An index or ring finger is held against its actuator by a pocket on the palm side, from 16 mm behind the finger's middle joint to its tip. Please design the pocket.

It is sewn round its edge to a cloth tab on the back of the finger. From the pocket's mouth the tab runs 66.5 mm to its rounded tip and is 28 mm wide. When the glove is off, the tab curls toward the palm by 32° over each of two stretches, 8.5 to 23 mm and 31 to 45.5 mm from the mouth. In use each of them goes from straight to 45°.

A straight finger needs 17 mm of height at the mouth. The wearer must still feel and hold a light ball, and a carer has to push a stiff finger in. It is worn against the skin, indoors. We need 60,000 a year.

The straight finger decides the length. The palm side has to run from 17 mm above the tab at the mouth down to its tip, so the crown is √(65.5² + 17²) = 68 mm. That is the straight line, and the least that will do. A blunt fingertip, still 12 mm thick at 8 mm from the end, takes √(57.5² + 5²) + √(8² + 12²) = 72 mm, so the laminate has to stretch by some 7 % over it, which it does readily. Cut shorter, it would pull the finger into a bend just when the actuator is opening it. On the curled, empty glove the extra length simply pushes the mouth back.

The pocket is an arch with an inner radius of 12.5 mm. With 1.5 mm of cloth it is 28 mm over its outside and meets the tab edge to edge, where it is overcast.

I use a grey-faced neoprene laminate. It is thinner than would suit a load-bearing strip, because here the wearer has to feel the ball, and its knit faces stretch over a thick joint. A steel-rule die cuts the outline and a 12 mm cross slit, 27 mm from the mouth, in one stroke.

The part in CadQuery (millimetres):

```python
"""Finger pocket."""

import math
import cadquery as cq

BELLOWS = {"Slack": (16.5, 7, 28), "Tight": (14.5, 7, 32), "Short": (11.5, 6, 35), "Thumb": (13.5, 6, 22.5)}
HOLDER_LENGTH = 8
CAP_LENGTH = 15
CAP_END = CAP_LENGTH - HOLDER_LENGTH / 2
PANEL_T = 2
POCKET_T = 1.5
TIP_LIP = 6  # cloth beyond the actuator's end
FINGER_H = 17  # the room that a straight finger takes at a pocket's mouth
POCKETS = {
    "Thumb": dict(bellows="Thumb", free=3, mouth=31.5, height=17, radius=13, slit=None),
    "Finger": dict(bellows="Tight", free=4, mouth=40.5, height=18, radius=12.5, slit=(27, 12, 1)),
    "Middle": dict(bellows="Slack", free=4, mouth=39, height=17, radius=12.5, slit=(20, 14, 1.2)),
    "Little": dict(bellows="Short", free=4, mouth=36, height=24, radius=12, slit=(23, 18, 6)),
}


def folded(bends, x):
    """Where the point x of a flat cloth lies once it is bent, with the cloth's axes there."""
    place = cq.Location((0, 0, 0))
    for bx, angle, radius in bends:
        run = min(x - bx, math.radians(angle) * radius)
        if run > 0:
            turn = cq.Location((bx, 0, radius), (0, 1, 0), -math.degrees(run / radius))
            place = place * turn * cq.Location((-run - bx, 0, -radius))
    return place * cq.Location((x, 0, 0))


def point(place, x=0, y=0, z=0):
    return cq.Vector((place * cq.Location((x, y, z))).toTuple()[0])


def pitch(size):
    return HOLDER_LENGTH + BELLOWS[POCKETS[size]["bellows"]][0]


def stations(size):
    """The places along a digit's flat tab where its actuator is held, from the one behind the knuckle at 0."""
    return [k * pitch(size) for k in range(POCKETS[size]["free"] + 1)]


def tab_end(size):
    return stations(size)[-1] + CAP_END + TIP_LIP


def tab_bends(size):
    flex, _, angle = BELLOWS[POCKETS[size]["bellows"]]
    return [(x + HOLDER_LENGTH / 2, angle, flex / math.radians(angle)) for x in stations(size)[:-1]]


def pocket_place(size):
    """On its tab: the pocket's crown runs along x from its mouth down to the tab's tip, the room for the finger lies toward -z.
    The crown is as long as a straight finger needs, so on the curled tab its free end is pushed back over the knuckle."""
    pocket, bends, end = POCKETS[size], tab_bends(size), tab_end(size) - 1
    corner, tip = (point(folded(bends, x), z=PANEL_T / 2) for x in (pocket["mouth"], end))
    chord = tip - corner
    tilt = cq.Location((0, 0, 0), (0, 1, 0), math.degrees(math.asin(pocket["height"] / chord.Length)))
    along = point(tilt, *chord.normalized().toTuple())
    crown = math.hypot(end - pocket["mouth"], FINGER_H)
    return cq.Plane(tip - along * crown, along, along.cross(cq.Vector(0, 1, 0)))


def pocket_lining(size):
    """The pocket's inner face: an arch along its crown, cut off where it meets the tab."""
    radius = POCKETS[size]["radius"]
    finger = (
        cq.Workplane("YZ", origin=(-20, 0, 0))
        .moveTo(-radius, -radius - 20)
        .lineTo(-radius, -radius)
        .threePointArc((0, 0), (radius, -radius))
        .lineTo(radius, -radius - 20)
        .close()
        .extrude(120)
    )

    place, bends = pocket_place(size), tab_bends(size)
    mouth, tip = POCKETS[size]["mouth"], tab_end(size)
    floor = []
    for k in range(25):
        spot = point(folded(bends, mouth + (tip + 4 - mouth) * k / 24), z=PANEL_T / 2 - 0.2)
        local = place.toLocalCoords(spot)
        floor.append((local.x, local.z))
    past_crown = (-floor[0][0] / 2, -floor[0][1] / 2)
    room = (
        cq.Workplane("XZ", origin=(0, 30, 0))
        .spline(floor)
        .lineTo(floor[-1][0], past_crown[1])
        .lineTo(*past_crown)
        .close()
        .extrude(60)
    )
    finger = finger.intersect(room)

    if POCKETS[size]["slit"]:
        at, length, width = POCKETS[size]["slit"]
        lens = (
            cq.Workplane("XY", origin=(at, 0, -6))
            .moveTo(0, -length / 2)
            .threePointArc((width / 2, 0), (0, length / 2))
            .threePointArc((-width / 2, 0), (0, -length / 2))
            .close()
            .extrude(12)
        )
        finger = finger.cut(lens)

    # the slit's walls are round too, but far smaller than the crown
    crown = max(finger.faces("%CYLINDER").vals(), key=lambda face: face.Area())
    return [crown, *finger.faces("|Y").vals()]


size = "Finger"

pocket = cq.Workplane()
for face in pocket_lining(size):
    pocket = pocket.union(cq.Workplane(obj=face.thicken(POCKET_T)))

result = pocket
```
